- One of two side beams of a 3,100 mm robot track; 120 a year.
- Datum: the beam's top face and its centre line.
- On top: welded bars 120 mm wide that carry the rail. Their M12 taps run out downward at 26 places, pitch 120, 28 mm outward of centre, the first 50 mm from the end. Twelve more lie 29 mm inward: 45, 105 and 165 mm from each end, and 55, 115 and 175 mm either side of the middle.
- Inner side: four cross members 100 mm square, welded 60 to 160 mm below the top.
- Outer side: four support lugs, welded 140 to 160 mm below the top, 950 mm apart.
- Load: a roller pressing with 18 kN anywhere along the beam, 82.5 mm outward of centre, where the rail overhangs. Sag between supports at most 0.1 mm.
- The top lies 265 mm above the floor; keep 60 mm free underneath.

Sag decides the section, so I take a closed hollow section. A 120 × 180 × 12 tube has a second moment of about 26 × 10⁶ mm⁴. With 18 kN in the middle of 950 mm it bends by FL³/48EI = 0.059 mm. On so short a span shear adds 0.014 mm, and as the roller runs 82.5 mm off centre, the tube's twist adds 0.012 mm under it. That makes 0.085 mm, within the 0.1 mm, and the bending stress is only about 15 N/mm².

The width matches the bars on top. The depth comes from the welds: the tube's corners are rounded to 18 mm, so its sides are flat from 18 to 162 mm below the top. Cross members and lugs, which end at 160, just land on flat metal. The underside stays 85 mm above the floor.

S235 section is stocked and welds well. It must be hot-finished: a cold-formed tube of this wall has corners of about 36 mm, and the cross members and lugs would end on the rounding. It is sawn to 3,100 mm, then drilled Ø18 through the top wall at all 38 tap positions, so that no M12 tap meets the tube.

The model, in FreeCAD:

```python
"""Beam, along x, with y outward. The origin is in the middle of the tube, so the top face is at z = 90."""

import FreeCAD as App
import Part
from FreeCAD import Vector

BOTH = (-1, 1)
TRACK_LENGTH = 3100
BEAM_W = 120
BEAM_H = 180
BEAM_WALL = 12
BEAM_Y = 300
SEAT_LENGTH = 1540
SEAT_X = (TRACK_LENGTH - SEAT_LENGTH) / 2
RAIL_BOLT_Y = 328
RAIL_BOLTS_X = [120 * (k - 12.5) for k in range(26)]
BOW_W = 52
BOW_Y = 297
BOW_BOLTS_X = (-165, -105, -45)


def grid(xs, ys, zs):
    return [Vector(x, y, z) for x in xs for y in ys for z in zs]


def pair(half, middle=0):
    return middle - half, middle + half


def rounded_bar(w, h, r, length):
    """A bar along x, centred on the origin, with its long edges rounded."""
    bar = Part.makeBox(length, w, h, Vector(-length / 2, -w / 2, -h / 2))
    return bar.makeFillet(r, [e for e in bar.Edges if abs(e.BoundBox.XLength - length) < 0.01])


def tube_section(w, h, wall, length):
    """A length of rectangular hollow section, centred on the origin."""
    outside = rounded_bar(w, h, 1.5 * wall, length)
    inside = rounded_bar(w - 2 * wall, h - 2 * wall, wall / 2, length)
    return outside.cut(inside)


def drilled(shape, points, d, depth):
    """Cuts a hole down from each point."""
    return shape.cut([Part.makeCylinder(d / 2, depth, p, Vector(0, 0, -1)) for p in points])


SEAT_HOLES = grid([x - SEAT_X for x in RAIL_BOLTS_X if x > 0], [RAIL_BOLT_Y - BEAM_Y], [0]) + grid([s * (SEAT_LENGTH / 2 + x) for x in BOW_BOLTS_X for s in BOTH], [BOW_Y - BOW_W / 2 - BEAM_Y], [0])

beam = tube_section(BEAM_W, BEAM_H, BEAM_WALL, TRACK_LENGTH)
beam = drilled(beam, [p + Vector(x, 0, BEAM_H / 2) for x in pair(SEAT_X) for p in SEAT_HOLES], 18, BEAM_WALL + 1)  # run-out for the taps

result = beam
Part.show(result)
```
